This part closes the underside of a parts drawer, so that no finger reaches the belt and its tail roller when the drawer is pulled out. It comes off for cleaning.

Measure x back from the inside of the drawer's front, and z up from the walls' lower edge. The walls' inner faces are 236 mm apart. They have 4.5 mm holes at x 470 and 740, z 12.5, for M4 screws from outside. The front sheet has a lip at the bottom, 2 mm thick, that reaches back to x 12. When the drawer is out, everything up to x 770 is outside the cabinet. Tensioning plates hang down to z 19 beside the walls, and the belt to z 25.5. Oily dust and small parts fall on it. Sixty a year.

The guard has to cover 770 mm, carry only dust and stray parts, and come off with a few screws. A shallow channel of 2 mm 304 does it, folded twice. Stainless suits oily parts and needs no coat.

It starts 4 mm behind the front and is 866 mm long, so it reaches 100 mm further than the drawer comes out. Its front end lies on the front sheet's lip, overlapping it by 8 mm, and needs no screws there.

The channel is 235 mm wide, which leaves 0.5 mm a side. At 236 mm, exactly the distance between the walls, it would have no play and could jam with the least error in folding. Its rims stand 16 mm high and end at z 18. That is enough for the screw holes at z 12.5 and stays 1 mm under the tensioning plates. Four 4.5 mm holes match those in the walls. Behind each, a square M4 weld nut of stainless steel, 7 mm wide, is welded on the inside of the rim and takes the screw; the model leaves these nuts out. The rims also keep the long sheet from sagging.

The model, in build123d:

```python
"""Store floor."""

import math
from functools import cache
from build123d import *

X, Y, Z = Vector(1, 0, 0), Vector(0, 1, 0), Vector(0, 0, 1)
CLEAR = {3: 3.4, 4: 4.5, 5: 5.5, 6: 6.6, 8: 9, 10: 11, 16: 17.5}  # ISO 273 medium
PANEL_T = 2
STORE_HALF = 120
STORE_Z = (860, 982)
STORE_FLOOR_X, STORE_FLOOR_RIM, STORE_FLOOR_BOLTS = (1000, 1866), 16, [(x, 872.5) for x in (1130, 1400)]
STORE_FLOOR_PLAY = 0.5  # on each side, between the walls


def pegs(points, d, length, along=Z, mode=Mode.ADD):
    """A cylinder from each point."""
    with Locations(*[Plane(Vector(p), z_dir=along) for p in points]):
        Cylinder(d / 2, length, align=(Align.CENTER, Align.CENTER, Align.MIN), mode=mode)


def holes(points, d, depth, along=-Z):
    pegs(points, d, depth, along, Mode.SUBTRACT)


def outline(corners, r=0):
    """A polygon; a third number at a corner, or r, rounds it."""
    points = [c[:2] for c in corners]
    clockwise = sum((b[0] - a[0]) * (b[1] + a[1]) for a, b in zip(points, points[1:] + points[:1])) > 0
    with BuildSketch(mode=Mode.PRIVATE) as sketch:
        Polygon(*points[::-1 if clockwise else 1], align=None)
        for corner in corners:
            if radius := corner[2] if len(corner) > 2 else r:
                fillet(sketch.vertices().sort_by_distance((*corner[:2], 0))[0], radius)
    return sketch.sketch


def symmetric(half):
    """Corners, and their images on the other side of the second axis."""
    return half + [(-u, *rest) for u, *rest in half[::-1]]


def prism(sketch, axis, limits, mode=Mode.ADD):
    """Extrudes a sketch drawn in (y, z), (x, z) or (x, y) between two limits along X, Y or Z."""
    low, high = sorted(limits)
    plane = {X: Plane.YZ.offset(low), Y: Plane.XZ.offset(-low), Z: Plane.XY.offset(low)}[axis]
    extrude(plane * sketch, high - low, dir=axis, mode=mode)


def folded(path, t, r=None):
    """The section of a sheet bent along path, with the metal on the side to which the path first turns."""
    r, points = r or t, [Vector(*p) for p in path]
    ways = [(b - a).normalized() for a, b in zip(points, points[1:])]
    turns = [math.copysign(1, a.cross(b).Z) for a, b in zip(ways, ways[1:])]
    normals = [Z.cross(way) * turns[0] for way in ways]
    backs = [p + (a + b) * (t / (1 + a.dot(b))) for p, a, b in zip(points, normals[:1] + normals, normals + normals[-1:])]
    radii = [0, *(r + t if turn == turns[0] else r for turn in turns), 0]
    face = [(p.X, p.Y, radius) for p, radius in zip(points, radii)]
    back = [(p.X, p.Y, radius and 2 * r + t - radius) for p, radius in zip(backs, radii)]
    return outline(face + back[::-1])


STORE_IN = STORE_HALF - PANEL_T


@cache
def make_store_floor():
    """Shuts the underside for as far as the drawer comes out, so that no finger reaches belt or tail roller.
    Drawn where it stands in the cabinet, with X toward the drawer's front: the brief's x is 1870 - X, and its z is Z - 860"""
    low, side = STORE_Z[0] + PANEL_T, STORE_IN - STORE_FLOOR_PLAY
    with BuildPart() as floor:
        prism(folded(symmetric([(side, low + STORE_FLOOR_RIM), (side, low)]), PANEL_T), X, STORE_FLOOR_X)
        holes([(x, STORE_IN, z) for x, z in STORE_FLOOR_BOLTS], CLEAR[4], 2 * STORE_IN, -Y)
    return floor.part


result = make_store_floor()
```
